Children join two beams of a building set with this piece, face to face, and pull them apart again after the lesson.

Measured from the plane midway between the beams:

- The beams fill 0.1 to 7.9 mm on each side.
- Each has a 4.9 mm hole, with recesses 6.1 mm across and 0.8 mm deep in both faces.
- Nothing may stand out of the far faces, as other links slide past them.
- The joint must not rattle or turn loosely.
- It goes in and comes out by hand, with 25 N at most.
- It carries up to 8 N across its axis.

The beams are ABS. A kit holds 30, so 300,000 are needed each year.

Acetal springs well and slides on ABS, and 300,000 a year calls for a mould. The pin is a 4.8 mm tube, alike at both ends.

- A collar 6 mm across and 1.7 mm long lies in the two inner recesses, with 0.05 mm to spare on each side. The tips end at 7.8 mm, so they stay under the far faces.
- A slot 1.6 mm wide and 6.2 mm long splits each end into two prongs. Their 5.3 mm lips spring in by 0.2 mm and open in the far recess. The lips' crests lie 5.7 mm from the slot's floor, so the strain is about 1.5 x 1.6 x 0.2 / 5.7² = 1.5%. Ramps of 30° ease the way in.
- Four crush ribs on each end measure 4.98 mm across and take up the play in the 4.9 mm hole.
- Two core pins meet half way along and make the bore, 3.2 mm at its ends.
- A flat on the collar takes the gate, so its stub stays clear of the recess.

The part in OpenSCAD (millimetres):

```openscad
// Friction pin.

$fn = 96;

PITCH = 8;
BEAM_T = 7.8;
HOLE_D = 4.9;
RECESS_DEPTH = 0.8;
DRAFT = 0.5;
PIN_D = 4.8;
PIN_BORE = 3.2;
PIN_END_GAP = 0.2;
PIN_LEAD = 0.3;
COLLAR_D = 6;
COLLAR_L = 1.7;  // it floats 0.05 between two recesses, so a tip always stays under its beam's far face
GATE_FLAT_X = 2.5;  // a flat on the collar takes the gate, whose vestige then clears the recess
// ramped both ways: a pin goes in with some 12 N and comes out with 15
LIP_D = 5.3;
LIP_W = 2;
LIP_BACK = 0.2;
LIP_ANGLE = 30;
PIN_SLOT_W = 1.6;
PIN_SLOT_L = 6.2;
// crush ribs of the friction pins
RIB_D = 4.98;
RIB_W = 0.4;
RIB_X = 1.75;
RIB_L = 5.6;
RIB_RAMP = 1;
SHOULDER_L = PITCH - BEAM_T + 2 * RECESS_DEPTH;  // between the floors of the two inner recesses
FIT = 0.05;
eps = 0.01;

// A bead of that profile (radius, height) on the prongs at +X and -X.
module catch(profile, width) {
    intersection() {
        rotate_extrude()
            polygon(concat(
                [[0, profile[0][1]]],
                profile,
                [[0, profile[len(profile) - 1][1]]]
            ));
        translate([-LIP_D, -width / 2, 0])
            cube([2 * LIP_D, width, 2 * PITCH]);
    }
}

// A lip in the far recess: a ramp to let go, a long ramp to go in, and a nose that is smaller than the hole.
function lip_profile() =
    let (
        foot = PITCH - SHOULDER_L / 2,
        tip = PITCH - PIN_END_GAP,
        nose = foot + LIP_BACK + (LIP_D - HOLE_D) / 2 / tan(LIP_ANGLE)
    )
    [
        [PIN_D / 2, foot],
        [LIP_D / 2, foot + LIP_BACK],
        [HOLE_D / 2, nose],
        [HOLE_D / 2 - tip + nose, tip]
    ];

// Four crush ribs, rooted in the collar, which rise out of the shank along a ramp.
module pin_ribs() {
    intersection() {
        rotate_extrude()
            polygon([
                [0, -eps],
                [RIB_D / 2, -eps],
                [RIB_D / 2, RIB_L - RIB_RAMP],
                [PIN_D / 2 - FIT, RIB_L],
                [0, RIB_L]
            ]);
        for (x = [-RIB_X, RIB_X])
            translate([x - RIB_W / 2, -PITCH / 2, -1])
                cube([RIB_W, PITCH, RIB_L + 2]);
    }
}

// The slot between two prongs, along Y.
module pin_slot(bottom, tip) {
    rotate([90, 0, 0])
        linear_extrude(2 * LIP_D, center = true)
            hull()
                for (z = [bottom + PIN_SLOT_W / 2, tip + PIN_SLOT_W])
                    translate([0, z])
                        circle(d = PIN_SLOT_W);
}

// A collar up to that length, with the flat for the gate at +X; it overlaps the other end's by eps.
module collar(length) {
    translate([0, 0, -eps])
        linear_extrude(length + eps)
            difference() {
                circle(d = COLLAR_D);
                translate([GATE_FLAT_X, -COLLAR_D / 2])
                    square(COLLAR_D);
            }
}

// One end of a pin from the collar's middle up: a split shank with a lip on each prong.
module pin_end() {
    length = PITCH - PIN_END_GAP;
    difference() {
        union() {
            rotate_extrude()
                polygon([
                    [0, -eps],
                    [PIN_D / 2, -eps],
                    [PIN_D / 2, length - PIN_LEAD],
                    [PIN_D / 2 - PIN_LEAD, length],
                    [0, length]
                ]);
            collar(COLLAR_L / 2);
            catch(lip_profile(), LIP_W);
            translate([0, 0, COLLAR_L / 2])
                pin_ribs();
        }
        pin_slot(length - PIN_SLOT_L, length);
    }
}

// The two bores that meet half way along the pin, each widening by the draft towards its end.
module pin_bores() {
    middle_r = PIN_BORE / 2 - PITCH * tan(DRAFT);
    rotate_extrude()
        polygon([
            [0, -PITCH],
            [PIN_BORE / 2, -PITCH],
            [middle_r, 0],
            [PIN_BORE / 2, PITCH],
            [0, PITCH]
        ]);
}

difference() {
    union() {
        pin_end();
        rotate([180, 0, 0])
            pin_end();
    }
    pin_bores();
}
```
